This part closes the rear of a small servo motor's body, holds the shaft's 6 x 15 x 5 mm bearing (39 N across, 64 N rearward) and carries the encoder; 50,000 are needed a year. From the body's rear face and the shaft's axis (x right, z up, seen from the shaft end), the bearing spans 2 mm ahead to 3 mm behind, followed by an 8.6 mm turning hub; the body's 37 mm bore lies ahead, and a cover with a 36 mm bore and a 32 mm encoder ring seat 4.5 mm behind, with 1 mm sealing cord in both bores. It takes M2.5 tie screws at ±(17, 17), 1.2 kN each, with 1.6 mm heads below the cover; M2 cover screws at ±(11.8, 17.8); M1.6 screws at radius 13.6 (60, 180, 300°) for the encoder and 9.3 (0, 120, 240°) for a bearing plate; a 2 mm pin at (17.3, 11.8) and a 1.5 mm peg at (14.2, 0); keys pass at ±(-16.3, 16.3).

Bearing, body and encoder must share one axis, so this is an A380 die casting with turned seats. Casting gives the outline, relieved at the two corners where the keys pass, and a cored ring round the bearing hub with 4° of draft.

A spigot 2.7 mm long rises from each side of the 4.5 mm plate. Its groove leaves 0.78 mm for the 1 mm cord, a squeeze of 22%. The rear spigot is hollow and takes the encoder ring inside.

The bearing seat is 15.01 mm, with a shoulder that opens to 11.5 mm, clear of the turning hub. The bearing hub ends 0.15 mm short of the outer ring's face, so the plate clamps the ring before it touches the casting. Corner recesses 1.8 mm deep sink the 1.6 mm heads of the tie screws. The cover and encoder screws have through holes, which are simple to tap; those for the bearing plate are blind.

The model, in build123d:

```python
"""Rear bracket."""

import math
from build123d import *

SIDE = 40
LEAD_IN = 0.3
TAP_ROOM = 1.6  # pitches of drilled hole under a blind thread
CAST_DRAFT = 1.5  # rim of the plate
CORE_DRAFT = 4  # cast pockets
FLANGE_T = 5
TIE_PCD = 48
TIE_ANGLE = 45
STATOR_BORE = 37
COVER_BORE = 36
SPIGOT_L, SPIGOT_WALL = 2.7, 1.9
SPIGOT_PLAY, COVER_PLAY = 0.02, 0.14  # in the body's turned bores, and in the cover's moulded one
GROOVE_W = 1.3
GROOVE_DEPTH = 0.78
GROOVE_LAND = 0.4
DOWEL_D = 2
DOWEL_PROUD = 2
DOWEL_AT = (17.3, 11.8)
DOWEL_HOLE_D = DOWEL_D + 0.1
DOWEL_HOLE_DEPTH = DOWEL_PROUD + 0.5
BODY_Y, BODY_L = FLANGE_T, 47
BODY_R, RELIEF_EDGE_R = 2.5, 0.6
RELIEF_REAR = (13.6, 3.5)
BRACKET_Y, BRACKET_T = BODY_Y + BODY_L, 4.5
CORNER_FROM, CORNER_DEPTH = 13.7, 1.8  # open recesses for the tie screws' heads
BRACKET_HUB_D = 23
BRACKET_HOLE_D, BRACKET_TIE_HOLE_D = 11.5, 2.7
RETAINER_GAP = 0.15
RETAINER_R = 9.3
RETAINER_ANGLES = (0, 120, 240)
RETAINER_SCREW_D = 1.6
RETAINER_TAP_DEPTH = 3.5
COVER_SCREWS = [(11.8, 17.8), (-11.8, -17.8)]
COVER_SCREW_D = 2
REAR_BEARING = (6, 15, 5)
REAR_BEARING_Y = 50
SEAT_PLAY = 0.01
BRACKET_HUB_L = BRACKET_Y - REAR_BEARING_Y - RETAINER_GAP
HOLDER_D = 32
HOLDER_PLAY = 0.1
POST_R = 13.6
POST_ANGLES = (60, 180, 300)
BOARD_SCREW_D = 1.6
LOCATOR_R = 14.2
LOCATOR_ANGLES = (0, 210)
LOCATOR_HOLE_D = 1.6
HUB_Y = REAR_BEARING_Y + REAR_BEARING[2]
BACK = (0, 1, 0)


def tan(degrees):
    return math.tan(math.radians(degrees))


def polar(radius, degrees):
    return radius * math.cos(math.radians(degrees)), radius * math.sin(math.radians(degrees))


def diagonal(pcd, degrees):
    return [polar(pcd / 2, degrees), polar(pcd / 2, degrees + 180)]


def across(y):
    """The plane square to the shaft at y; its coordinates are x and z."""
    return Plane.XZ.offset(-y)


def outline(corners, plane=Plane.XY):
    """A closed outline through (u, v) or (u, v, corner radius)."""
    with BuildSketch(plane) as sketch:
        points = [c[:2] for c in corners]
        turn = sum(a[0] * b[1] - b[0] * a[1] for a, b in zip(points, points[1:] + points[:1]))
        Polygon(*(points if turn > 0 else points[::-1]), align=None)
        for c in corners:
            if len(c) > 2:
                fillet(sketch.vertices().sort_by_distance((c[0], c[1], 0))[0], c[2])
    return sketch.sketch


def circles(plane, places, d):
    with BuildSketch(plane) as sketch:
        with Locations(*places):
            Circle(d / 2)
    return sketch.sketch


def housing_outline(y, half, relief, radius):
    """The square section: full at the tie screws' corners, relieved where the keys pass."""
    wall, root = relief
    corners = [(half, half, radius), (-wall, half, RELIEF_EDGE_R), (-wall, wall, root), (-half, wall, RELIEF_EDGE_R)]
    return outline(corners + [(-u, -v, r) for u, v, r in corners], across(y))


def spigot(bore, y, way, play=SPIGOT_PLAY):
    """The outside of a spigot that rises from y, as (radius, y) from its root to its end."""
    r, floor = (bore - play) / 2, bore / 2 - GROOVE_DEPTH
    steps = [(r, 0), (r, GROOVE_LAND), (floor, GROOVE_LAND), (floor, GROOVE_LAND + GROOVE_W), (r, GROOVE_LAND + GROOVE_W), (r, SPIGOT_L - LEAD_IN), (r - LEAD_IN, SPIGOT_L)]
    return [(u, y + way * v) for u, v in steps]


def bracket_plate(front, back):
    """Widest at the back, where its die parts."""
    less = lambda y: (BRACKET_T - y) * tan(CAST_DRAFT)
    return [housing_outline(y, SIDE / 2 - 0.05 - less(y), (RELIEF_REAR[0] - 0.1 - less(y), RELIEF_REAR[1]), BODY_R) for y in (front, back)]


def bracket_corners():
    with BuildPart() as corners:
        for way in (1, -1):
            recess = [(way * CORNER_FROM, way * CORNER_FROM, 3), (way * SIDE, way * CORNER_FROM), (way * SIDE, way * SIDE), (way * CORNER_FROM, way * SIDE)]
            extrude(outline(recess, across(BRACKET_T - CORNER_DEPTH)), amount=CORNER_DEPTH + 1, dir=BACK)
    return corners.part


def bracket_front(stock=0.0):
    """As (radius, y), from the inside of the front spigot, through the cored ring and over the hub, to the axis."""
    rim, hub = STATOR_BORE / 2 - SPIGOT_WALL, BRACKET_HUB_D / 2
    return [(rim, -SPIGOT_L), (rim - SPIGOT_L * tan(CORE_DRAFT), 0, 0.8), (hub + BRACKET_HUB_L * tan(CORE_DRAFT), 0, 1), (hub - stock * tan(CORE_DRAFT), -BRACKET_HUB_L - stock), (0, -BRACKET_HUB_L - stock)]


POSTS = [polar(POST_R, a) for a in POST_ANGLES]
LOCATORS = [polar(LOCATOR_R, a) for a in LOCATOR_ANGLES]
RETAINER_SCREWS = [polar(RETAINER_R, a) for a in RETAINER_ANGLES]

seat, hole, stop = (REAR_BEARING[1] + SEAT_PLAY) / 2, BRACKET_HOLE_D / 2, HUB_Y - BRACKET_Y
rear, end = (HOLDER_D + HOLDER_PLAY) / 2, BRACKET_T + SPIGOT_L
with BuildPart() as bracket:
    loft(bracket_plate(0, BRACKET_T), ruled=True)
    add(bracket_corners(), mode=Mode.SUBTRACT)
    revolve(outline([(0, 1), (rear, 1), *spigot(STATOR_BORE, 0, -1), *bracket_front()]), Axis.Y)
    revolve(outline([*spigot(COVER_BORE, BRACKET_T, 1, COVER_PLAY), (rear + LEAD_IN, end), (rear, end - LEAD_IN), (rear, BRACKET_T)]), Axis.Y)
    revolve(outline([(0, -BRACKET_HUB_L), (seat + LEAD_IN, -BRACKET_HUB_L), (seat, LEAD_IN - BRACKET_HUB_L), (seat, stop), (hole, stop), (hole, BRACKET_T), (0, BRACKET_T)]), Axis.Y, mode=Mode.SUBTRACT)
    for places, d in ((diagonal(TIE_PCD, TIE_ANGLE), BRACKET_TIE_HOLE_D), (COVER_SCREWS, COVER_SCREW_D), (POSTS, BOARD_SCREW_D), (LOCATORS[:1], LOCATOR_HOLE_D)):
        extrude(circles(across(0), places, d), amount=BRACKET_T, dir=BACK, mode=Mode.SUBTRACT)
    with Locations(across(0)), Locations(DOWEL_AT):
        CounterSinkHole(DOWEL_HOLE_D / 2, DOWEL_HOLE_D / 2 + LEAD_IN, DOWEL_HOLE_DEPTH, counter_sink_angle=90)
    with Locations(across(-BRACKET_HUB_L)), Locations(*RETAINER_SCREWS):
        Hole(RETAINER_SCREW_D / 2, RETAINER_TAP_DEPTH)
        Hole((RETAINER_SCREW_D - 0.35) / 2, RETAINER_TAP_DEPTH + TAP_ROOM * 0.35)

result = bracket.part
```
